On top of a robot's lamp mast a plate has to close the lamp space and carry the equipment in the head. Angles and radii are from the mast's axis.

- Mast: M5 threads on radius 91 at 0, 60 degrees and so on.
- Six lamp holders hang below: M4 threads on radius 87 at 30, 90 degrees and so on, with 3 mm pegs on radius 79.
- Four cameras stand on top at 60, 120, 240 and 300 degrees. Their 14 mm lenses point down through the plate on radius 107; M3 screws sit 23 mm to either side.
- A bracket needs three M4 threads on radius 108 at 90, 210 and 330 degrees.
- Two antennas, 6.35 mm thread, at x = ±72, need a metal surface under them.
- Leads pass in the middle; the plate must be earthed.
- A thin plastic cap surrounds it, 239.8 mm inside at this height. People lean on the cap.
- UV-C from below. 300 a year.

All of this fits in one flat disc: 3 mm 5052 aluminium, laser cut and powder coated. Metal shades the head's electronics from the UV-C and serves the antennas as a ground plane. Powder coat insulates, so circles of 12 mm round the antennas' holes, on both faces, and round the earth stud's hole are masked and stay bare.

The diameter of 237 mm leaves 1.4 mm to the cap all round. The cap still lifts off freely, but a hand that leans on it soon presses against the plate's edge and not on thin plastic. The lens holes, 15 mm wide, leave 4 mm of rim outside them.

Three millimetres is too little for good threads, so the cameras and the bracket screw into clinch nuts pressed in from below. The mast's holes are 6 mm for M5. The holders' screws get 4.5 mm and their pegs 3.4 mm, and the pegs keep the holders from twisting.

Leads come up through a 40 mm hole with a grommet, and a pressed-in stud takes the earth lead.

The part in build123d (millimetres):

```python
"""Top plate."""

import math
from build123d import *

WAY_D = 40
LAMPS, LAMP_R = 6, 87
LAMP_ANGLES = [270 + k * 360 / LAMPS for k in range(LAMPS)]
PEG_R = LAMP_R - 8
RIB_R = 97
SCREW_PORT_R = RIB_R - 6
DISC_T = 3
TOP_D = 237
SPIDER_SCREW_R = 108
EYE_R, EYE_ANGLES, EYE_HOLES = 107, (60, 240, 300, 120), [(0, -23), (0, 23)]  # the cameras stand in two opposite pairs
EYE_D = 14
ANTENNAS = [(-72, 0), (72, 0)]
HEAD_STUD = (0, 42)
CLEAR = {3: 3.4, 4: 4.5, 5: 5.5, 6: 6.6}
CLINCH = {3: (4.2, 6.3, 1.5), 4: (5.4, 7.9, 2), 5: (6.4, 8.7, 2), 6: (8.7, 11, 4)}  # hole, body, height
UP = (Align.CENTER, Align.CENTER, Align.MIN)


def ring(radius, count, start=0.0):
    return [(radius * math.cos(math.radians(start + k * 360 / count)), radius * math.sin(math.radians(start + k * 360 / count))) for k in range(count)]


COLUMN_SCREWS = ring(SCREW_PORT_R, LAMPS)
HOLDER_SCREWS = ring(LAMP_R, LAMPS, LAMP_ANGLES[0])
HOLDER_PEGS = ring(PEG_R, LAMPS, LAMP_ANGLES[0])
SPIDER_SCREWS = ring(SPIDER_SCREW_R, 3, 90)
EYES, EYE_SCREWS = ([tuple(Vector(EYE_R + u, v).rotate(Axis.Z, a))[:2] for a in EYE_ANGLES for u, v in holes] for holes in ([(0, 0)], EYE_HOLES))
d = TOP_D
duct = WAY_D
more = [(SPIDER_SCREWS, CLINCH[4][0]), (EYES, EYE_D + 1), (EYE_SCREWS, CLINCH[3][0]), (ANTENNAS, CLEAR[6]), ([HEAD_STUD], 4)]

with BuildPart() as part:
    Cylinder(d / 2, DISC_T, align=UP)
    for places, size in (([(0, 0)], duct), (COLUMN_SCREWS, 6), (HOLDER_SCREWS, CLEAR[4]), (HOLDER_PEGS, 3.4), *more):
        with Locations(places):
            Hole(size / 2)

result = part.part
```
